We need a spur gear for the middle stage of a small robot's tread drive, 300,000 a year. It is driven by a 10-tooth nylon pinion of module 0.5, whose teeth are shifted outward by 0.3 module, at 10.5 mm between centres, and must step down 3.2 to 1. It sits on a brass shaft whose knurled end is 2 mm across and 2.4 mm long, and drives it with up to 9 mN·m at 1,550 rpm. Measured from the shaft's tip, a fixed wall lies 0.6 mm beyond the tip, and the shaft's bearing face is 2.5 mm the other way. The driving pinion's teeth cover the whole knurled length. The room round the gear has a radius of 8.8 mm. When the owner cleans the treads, the gear leaves its mate edgewise and later goes back, with a little grease.

A ratio of 3.2 gives 32 teeth. I shift them inward by 0.3 module to balance the pinion, so the centres stay at 10.5 mm and the gear is 16.7 mm across. Acetal runs well against nylon, better than nylon on itself, and moulds accurately.

At 9 mN·m the teeth carry 9 / 8 = 1.1 N over a 2.1 mm face, about 3 MPa at the root. The teeth are thinned a little for play, which also lets the gear slip back into mesh.

On the bearing's side a 4.2 mm hub stands 0.3 mm proud, so only that small ring can rub there. The bore is 1.97 mm, pressed on the knurl from the hub's side over a lead-in chamfer. The shear on the knurl is under 1 MPa. The other face is flat and carries the gate near the bore, where the scar has 0.6 mm of room.

The model, in CadQuery:

```python
"""Output gear. The shaft runs along Z: its tip is at Z = 7.5, and the bearing lies toward +Z."""

import math
import cadquery as cq


def sin(a): return math.sin(math.radians(a))


def cos(a): return math.cos(math.radians(a))


def tan(a): return math.tan(math.radians(a))


def polar(r, a): return (r * cos(a), r * sin(a))


POCKET_X = (6.9, 10)
MODULE, BACKLASH, SHIFT = 0.5, 0.1, 0.3
GEAR_Z = 32
SECOND_PLANE = (7.5, 9.6)
PIN_GRIP = 0.03
KNURL_D = 2
COLLAR_D = 3.6
SHAFT_FLOAT = 0.1
LEAD_IN = 0.3


def gear_outline(plane, teeth, shift):
    """Involute teeth of 20 degrees with round roots; one tooth points along X."""
    pitch, step = MODULE * teeth / 2, 360 / teeth
    base, tip, root = pitch * cos(20), pitch + MODULE * (1 + shift), pitch - MODULE * (1.25 - shift)

    def roll(r):
        a = math.acos(min(base / r, 1))
        return math.tan(a) - a

    thick = MODULE * (math.pi / 2 + 2 * shift * tan(20)) - BACKLASH / 2

    def half(r): return math.degrees(thick / (2 * pitch) + roll(pitch) - roll(r))

    foot = root + 0.12
    radii = [foot + (tip - foot) * k / 5 for k in range(6)]
    outline = plane.moveTo(*polar(foot, -half(foot)))
    for a in (k * step for k in range(teeth)):
        rise = [polar(r, a - half(r)) for r in radii]
        fall = [polar(r, a + half(r)) for r in radii[::-1]]
        outline = (
            outline
            .spline(rise[1:], includeCurrent=True)
            .lineTo(*fall[0])
            .spline(fall[1:], includeCurrent=True)
            .threePointArc(polar(root, a + step / 2), polar(foot, a + step - half(foot)))
        )
    return outline.close()


SHOULDER = POCKET_X[1] - SHAFT_FLOAT
BORE_D = KNURL_D - PIN_GRIP

gear = (
    gear_outline(cq.Workplane("XY", origin=(0, 0, SECOND_PLANE[0])), GEAR_Z, -SHIFT)
    .extrude(SECOND_PLANE[1] - SECOND_PLANE[0])
    .faces(">Z").workplane()
    .circle((COLLAR_D + 0.6) / 2)
    .extrude(SHOULDER - SECOND_PLANE[1])
)

# Hole with a lead-in chamfer.
result = (
    gear.faces(">Z").workplane(origin=(0, 0, SHOULDER))
    .cskHole(BORE_D, BORE_D + 2 * LEAD_IN * tan(40), 80)
)
```
